Grippers are bolted to the last turning face of a robot. The flange joins that face, which belongs to a bought reducer, to the standard pattern.

- Reducer: output face 78 mm across, a centring bore of 40 mm, 2.5 mm deep, twelve M3 threads on a 70 mm circle, and a hole for a 3 mm pin at 25 mm radius, 7.5 degrees past one of the threads.
- Tool side, to ISO 9409-1-50-7-M6: rim 63 mm h8, recess 31.5 mm H7, seven M6 threads and one 6 mm H7 pin hole on a 50 mm circle. The rim must stand free for 6 mm.
- Load: 20 kg, centred 150 mm ahead and 100 mm off the axis, and up to 56 N m about the axis.
- The zero position of the axis must be visible.
- Coolant mist, and frequent tool changes.
- Every millimetre of length adds to the load on the wrist. 300 a year.

Tools are changed often, so threads and rim must resist wear. I take 42CrMo4 and nickel plate it against coolant. Rim, face and recess are turned in one chucking, so that a tool centres equally well on either.

To keep it short I make the plate 7 mm and the rim 6, 13 mm from the reducer's face to the tool's. A 2 mm spigot centres it in the 40 mm bore, and a small pin fixes its angle.

The twelve M3 screws sit just outside the rim. Their heads are sunk 3.2 mm, so the rim is free for its whole 6 mm, and 3.8 mm of steel stays under them. At peak torque the joint must hold 56 / 0.035 = 1,600 N, or 133 N a screw, which friction carries.

The M6 threads go right through, 13 mm deep. A groove in the plate's edge, in line with the tool's pin hole, marks zero.

The part in OpenSCAD (millimetres):

```openscad
// Tool flange.

$fn = 96;
eps = 0.01;

HAND = 103;
LEAD_IN = 0.5;
PLAY = 0.03;
PIN_SHANK = 2;
DRILL_POINT = 140;
CLEARANCE = 3.4;  // M3
MARK_WIDTH = 3.2;
MARK_DEPTH = 2;

// strain wave reducer, unit size 20
J6_OUTPUT = 78;
J6_FACE = 12;  // height of the output face
J6_OUTPUT_CIRCLE = 70;
J6_SCREWS = 12;
J6_FIRST_SCREW = 15;
J6_DOWEL = 3;

NOSE_X = 78;
// ISO 9409-1-50-7-M6, which takes 50-4-M6 too
TOOL_RIM = 63;
TOOL_RECESS = 31.5;
TOOL_DEPTH = 6;
TOOL_CIRCLE = 50;
TOOL_THREAD = 6;
TOOL_PIN = 6;
TOOL_SPIGOT = [40, 2];

FLANGE_T = HAND - NOSE_X - J6_FACE;
FLANGE_PLATE = FLANGE_T - TOOL_DEPTH;
FLANGE_SUNK = 3.2;  // the screw heads lie under the foot of the rim
HEAD_D = 6;

module polar(r, angle) {
    rotate(angle) translate([r, 0, 0]) children();
}

module body() {
    spigot = (TOOL_SPIGOT[0] - PLAY) / 2;
    plate = J6_OUTPUT / 2;
    rim = (TOOL_RIM - 0.02) / 2;
    recess = TOOL_RECESS / 2;

    rotate_extrude($fn = 240)
        polygon([
            [0, -TOOL_SPIGOT[1]],
            [spigot - LEAD_IN, -TOOL_SPIGOT[1]],
            [spigot, LEAD_IN - TOOL_SPIGOT[1]],
            [spigot, 0],
            [plate - LEAD_IN, 0],
            [plate, LEAD_IN],
            [plate, FLANGE_PLATE - LEAD_IN],
            [plate - LEAD_IN, FLANGE_PLATE],
            [rim, FLANGE_PLATE],
            [rim, FLANGE_T - LEAD_IN],
            [rim - LEAD_IN, FLANGE_T],
            [recess + LEAD_IN, FLANGE_T],
            [recess, FLANGE_T - LEAD_IN],
            [recess, FLANGE_PLATE],
            [0, FLANGE_PLATE]
        ]);
}

module screw_hole() {
    translate([0, 0, -0.5])
        cylinder(d = CLEARANCE, h = FLANGE_PLATE);
    translate([0, 0, FLANGE_PLATE - FLANGE_SUNK])
        cylinder(d = HEAD_D, h = FLANGE_SUNK + eps);
}

// The seat of a locating pin, which stands on its floor.
module dowel_hole(d) {
    depth = d + PIN_SHANK;
    core = (d - 0.2) / 2;
    tip = core / tan(DRILL_POINT / 2);
    rotate_extrude()
        polygon([[0, -eps], [d / 2, -eps], [d / 2, depth], [core, depth], [0, depth + tip]]);
}

// A groove along a ray from the origin.
module zero_mark(start, end, angle) {
    r = MARK_WIDTH / 2 - 0.05;
    rotate(angle)
        translate([start, -MARK_WIDTH / 2, FLANGE_PLATE - MARK_DEPTH])
            linear_extrude(MARK_DEPTH + eps)
                translate([r, r])
                    offset(r = r)
                        square([end - start - 2 * r, MARK_WIDTH - 2 * r]);
}

module tool_hole(d) {
    translate([0, 0, -0.5])
        cylinder(d = d, h = FLANGE_T + 0.5 + eps);
}

difference() {
    body();

    // screw holes
    for (k = [0 : J6_SCREWS - 1])
        polar(J6_OUTPUT_CIRCLE / 2, J6_FIRST_SCREW + 360 * k / J6_SCREWS)
            screw_hole();

    // J6 output dowel
    polar(TOOL_CIRCLE / 2, 22.5)
        dowel_hole(J6_DOWEL);

    zero_mark(TOOL_RIM / 2 + 2, J6_OUTPUT / 2 + 3, 90);

    // tool screws
    for (k = [1 : 7])
        polar(TOOL_CIRCLE / 2, 90 + 45 * k)
            tool_hole(TOOL_THREAD);

    // tool pin
    polar(TOOL_CIRCLE / 2, 90)
        tool_hole(TOOL_PIN);
}
```
